The fog head of a mobile robot stands on the console by a hollow neck. Between neck and console we want a raised base that hides the joint and keeps out what runs down. From the neck's axis and the console's flat top:
- Neck: its foot is 194 mm across and sits at 36 mm.
- Four M5 screws on a 110 mm square rise from the console inside spacer tubes 9.5 mm across. The tubes carry the head by rivet nuts in its foot, whose flanges, 10 mm across, stand 1 mm below it.
- A 63 mm duct passes up the middle, with a rubber seal 78 mm across under the neck.
- Foam ring on the console: 214 mm square outside, 12 mm wide, to be pressed from 3 to 2 mm.
- A radio antenna, 40 mm across and 14 mm high, stands on the console 70 mm ahead of the axis and must work from under the base.
- Controls start 124 mm to each side.
- Disinfectant runs over it. 200 a year.

An antenna under the base rules out metal. At 200 a year a vacuum-formed cup fits: ABS, coloured through, over one simple raised tool, then trimmed on the mill.

The cup is 210 mm square at its rim, inside the foam ring's outer edge and 19 mm clear of the controls. It is 32 mm high, so on foam pressed to 2 mm its top lies at 34 mm, which leaves 2 mm under the neck's foot for a second foam ring. Tightening the neck presses both rings; the spacer tubes take the rest of the load, and the plastic isn't crushed.

The sides lean 3° to leave the tool. With a 6 mm round at the upper edge, that leaves a flat 195 mm across, just enough for the foot. Corners of 26 mm keep the sheet from thinning there; the wall is 3.2 mm.

The middle hole is 84 mm, to clear the duct's seal. Four 10.5 mm holes pass the tubes with 1 mm of play; the rivet nuts' flanges stay 1 mm above the cup's top.

The second ring seals the cup's top against the neck's foot. A 34 mm cup would meet the foot with no seal, and disinfectant could creep between them to the holes and onto the console inside the lower ring. The second ring is stuck on the top and is of the same closed-cell foam, 170 mm square outside with 20 mm corners, 4 mm wide and pressed from 3 to 2 mm. It bears on 25 cm², as the cup's rim does on the lower ring, so both are pressed alike.

The part in OpenSCAD (millimetres):

```openscad
// Plinth. Its rim is at z = 0, which lies 2 mm above the console's top.

$fn = 192;

PLINTH = 210;
PLINTH_H = 36;
PLINTH_R = 26;
PLINTH_WALL = 3.2;
PLINTH_HOLE = 84;
PLINTH_LIFT = 2;  // each foam ring when squeezed: one under the rim, one between top and neck
NECK_SCREWS = 110;
SLEEVE_HOLE = 10.5;

CUP_H = PLINTH_H - 2 * PLINTH_LIFT;
DRAFT = 3;

// Children at the corners of a rectangle.
module grid(across, along) {
    for (i = [-1, 1], j = [-1, 1])
        translate([i * across / 2, j * along / 2, 0])
            children();
}

// Hole through the sheet or wall.
module hole(d, reach = 8) {
    cylinder(d = d, h = 2 * reach, center = true);
}

// A vacuum-formed cup with 3 degrees of draft, mouth down at z = 0;
// with wall, the room inside, which runs on by skirt.
module formed_cup(length, width, height, corner, edge, wall = 0, skirt = 0) {
    steps = 24;
    r = corner - wall;
    top = height - wall;
    round_r = edge - wall;
    round_z = top - round_r;
    round_x = r - round_z * tan(DRAFT) - round_r / cos(DRAFT);

    hull()
        grid(length - 2 * corner, width - 2 * corner)
            rotate_extrude()
                polygon(concat(
                    [[0, -skirt], [r + skirt * tan(DRAFT), -skirt]],
                    [for (i = [0 : steps])
                        let (a = DRAFT + (90 - DRAFT) * i / steps)
                        [round_x + round_r * cos(a), round_z + round_r * sin(a)]],
                    [[0, top]]
                ));
}

difference() {
    formed_cup(PLINTH, PLINTH, CUP_H, PLINTH_R, 6);
    formed_cup(PLINTH, PLINTH, CUP_H, PLINTH_R, 6, PLINTH_WALL, 1);
    translate([0, 0, CUP_H]) {
        hole(PLINTH_HOLE);
        grid(NECK_SCREWS, NECK_SCREWS)
            hole(SLEEVE_HOLE);
    }
}
```
